The nose of a target aircraft needs a skin for its sides and belly, which range crews can patch overnight. Measured from the front bulkhead's rear face and the level of the two upper tubes' axes, the frame has these corners. At the front: 81 mm each side at that level, the same 112 mm lower, and the keel 183 mm down. The upper tubes reach 188 mm each side 283 mm aft. At the rear end, 443 mm aft, they are at 191 mm and the keel is 360 mm down. The upper tubes and the keel are 16 mm round. From near each lower front corner a 12 mm tube runs to the upper tube, 253 mm aft, and another to the keel, 418 mm aft. The bulkhead's rim stands 4 mm outside the lines between the front corners. At the rear end the next cloth cover begins, with only the upper tubes, the keel and one slanting 12 mm tube on each side under the joint. Hatches close the top; their rims hang 10 mm outside the upper tubes' axes and end 2 mm below them. Air presses or sucks with 2.4 kPa, and there is rain and salt. Yearly need: 4,800.

A hole in doped fabric is mended with a patch and a brush, which no metal skin allows. The cloth is 0.5 mm thick when doped and goes in one piece from one upper tube, round the keel, to the other, so there is no seam along the belly.

The widest panel is about 407 mm across. If it bulges by 10 mm under 2.4 kPa, the cloth pulls with about 5 N for each millimetre of its edge, or 10 MPa.

If the top edges ended level with the tubes' axes, the tube's curve would give them only about 4 mm to be cemented to over the rear 160 mm. Over the front 283 mm the sides stand upright, so the cloth would touch the tube only along a line, and the joint couldn't hold 5 N/mm. So the cloth runs on 25 mm, over the tubes and down their inner sides. It is slit at the tubes' bend, and round notches, 20 mm wide, clear all that is welded to them. Beside a notch 8 mm are left to be cemented. The pull shears the cement with about 0.2 MPa, and with 0.6 MPa at the notches. That joint must be tested. The hatches, which lie on the tubes, sit 0.5 mm higher, and their designer must allow for it. Their rims then end 1.5 mm below the axes and keep the wind out of the notches, except at the eye on each tube, where the hatch and its rim are cut away over 30 mm. There a patch 28 mm long, slit for the eye's feet, is doped over the notches' edges.

Between the tubes the frame has nothing to hold the front and rear edges. The front one stands about 4.5 mm outside the bulkhead's rim, open to the wind. The bulkhead's designer is asked for a flange 20 mm wide, turned aft and level with the tubes' outsides, to which the cloth is cemented. Without that flange the cover can't be used. A rear edge that only butted against the next cover would be loose too, so the cloth is 25 mm longer there, laps over the next cover and is doped to it. The keel bends there, so this lap is slit at the keel and its two halves are laid over each other.

The nose changes from five corners to three, but it does so in flat panels that meet along straight folds, and every fold ends at the front edge or where a lap begins. So flat cloth, with its laps slit at the tubes' bends, wraps round it without a crease and needs no shaped pad. It is cemented to the frame and then doped, which draws it tight.

The model, in build123d:

```python
"""Nose cover. X points to port, Y aft and Z up. The bulkhead's rear face is at y = 386.5, the upper tubes' axes at z = 1302."""

from collections import namedtuple
from build123d import *

PORT, STARBOARD = 1, -1
SIDES = (PORT, STARBOARD)
X, Y, Z = Vector(1, 0, 0), Vector(0, 1, 0), Vector(0, 0, 1)
CLOTH = 0.5  # doped fabric
DECK_Z, LEAN = 1302, 0.53  # longeron centres; half width for each mm of depth
LONGERON_D = 16
MOUNT_Y, NOSE_KINK_Y, BULKHEAD_Y, SHOULDER_Y = 290, 372, 385, 670
NOSE_HALF, NOSE_CORNER_Z, NOSE_KEEL_Z = 76, 1190, 1120
BELLY_Y, DOOR_FRONT_Y, DOOR_REAR_Y, STERN_Y = 830, 1280, 1876, 2555
KEEL_Z = (942, 925, 1040, 1237)  # at those four stations
STERN_DECK_Z = 1260
BULKHEAD_T = 1.5
MOUNT_T = 3
LAP = 25  # over the next cover
NOTCH_Y = (420, 640, SHOULDER_Y, 688, 716, 734, 770)  # on the upper tubes: two hatch tabs, the bend, a cross tube, an eye's two feet, a hatch tab
Tube = namedtuple("Tube", "a b d wall on flats blunt", defaults=(0, (), (), 0))


def handed(point, side=STARBOARD):
    """A point on that side of the centre line."""
    return Vector(side * point.X, point.Y, point.Z)


def on_line(a, b, x=None, y=None, z=None):
    way, value = next((way, value) for way, value in ((X, x), (Y, y), (Z, z)) if value is not None)
    return a + (b - a) * ((value - a.dot(way)) / (b - a).dot(way))


def at(tube, **where):
    return on_line(tube.a, tube.b, **where)


def heading(tube):
    return (tube.b - tube.a).normalized()


def run_at(points, y, d):
    """The straight run of a bent tube that passes the station y."""
    return next(Tube(a, b, d) for a, b in zip(points, points[1:]) if y <= b.Y or b is points[-1])


KEEL = [Vector(0, BULKHEAD_Y, NOSE_KEEL_Z), *(Vector(0, y, z) for y, z in zip((BELLY_Y, DOOR_FRONT_Y, DOOR_REAR_Y, STERN_Y), KEEL_Z))]
DECK_EDGE = [Vector(LEAN * (z - keel.Z), keel.Y, z) for keel, z in zip((on_line(*KEEL[1:3], y=SHOULDER_Y), *KEEL[2:]), (DECK_Z, DECK_Z, DECK_Z, STERN_DECK_Z))]
LONGERON = [Vector(NOSE_HALF, MOUNT_Y + MOUNT_T, DECK_Z), Vector(NOSE_HALF, NOSE_KINK_Y, DECK_Z), *DECK_EDGE]
HULL_FRONT = BULKHEAD_Y + BULKHEAD_T


def longeron(y):
    return run_at(LONGERON, y, LONGERON_D)


def keel(y):
    return run_at(KEEL, y, LONGERON_D)


def edge_at(y):
    return at(longeron(y), y=y)


def keel_at(y):
    return at(keel(y), y=y)


def deck_plane(y):
    """The plane of both longerons' centres at the station y."""
    return Plane((0, y, edge_at(y).Z), x_dir=X, z_dir=X.cross(heading(longeron(y + 1))))


NOSE_CORNER = Vector(edge_at(HULL_FRONT).X, HULL_FRONT, NOSE_CORNER_Z)


def hull(corners, cloth):
    """The body that fabric takes over tubes between these corners of the port side."""
    with BuildPart(mode=Mode.PRIVATE) as body:
        ConvexPolyhedron({tuple(handed(corner, side) + X * 0) for corner in corners for side in SIDES})
        offset(amount=LONGERON_D / 2 + cloth)
    return body.part


NOSE_CORNERS = [edge_at(HULL_FRONT), NOSE_CORNER, keel_at(HULL_FRONT), DECK_EDGE[0], KEEL[1], edge_at(BELLY_Y + 40), keel_at(BELLY_Y + 40)]
corners = NOSE_CORNERS
front = HULL_FRONT
rear = BELLY_Y


def layer(inner, outer, front, rear):
    """The cloth between two stations, and between two heights above the tubes."""
    with BuildPart(mode=Mode.PRIVATE) as piece:
        add(hull(corners, outer))
        add(hull(corners, inner), mode=Mode.SUBTRACT)
        split(bisect_by=deck_plane(front), keep=Keep.BOTTOM)
        split(bisect_by=Plane((0, front, 0), z_dir=Y))
        split(bisect_by=Plane((0, rear, 0), z_dir=-Y))
    return piece.part


with BuildPart(mode=Mode.PRIVATE) as piece:
    add(layer(0, CLOTH, front, rear - CLOTH))
    add(layer(0, 2 * CLOTH, rear - CLOTH, rear))  # the step up to the next cover
    add(layer(CLOTH, 2 * CLOTH, rear, rear + LAP))  # slit at the keel, where its halves lie over each other
    for side in SIDES:
        for ends in ((front + 4, SHOULDER_Y - 2), (SHOULDER_Y + 2, rear - 1)):  # half way round the upper tube, slit at its bend
            start, end = (handed(edge_at(y), side) for y in ends)
            with BuildSketch(Plane(start, x_dir=Z.cross(end - start), z_dir=end - start)):
                Circle(LONGERON_D / 2 + CLOTH)
                Circle(LONGERON_D / 2, mode=Mode.SUBTRACT)
                Rectangle(2 * LONGERON_D, LONGERON_D, align=(Align.CENTER, Align.MAX), mode=Mode.SUBTRACT)
            extrude(amount=(end - start).length)
        with Locations(*(handed(edge_at(y) + Z.cross(heading(longeron(y))) * 6, side) for y in NOTCH_Y)):
            Cylinder(10, LONGERON_D, align=(Align.CENTER, Align.CENTER, Align.MIN), mode=Mode.SUBTRACT)

result = piece.part
```
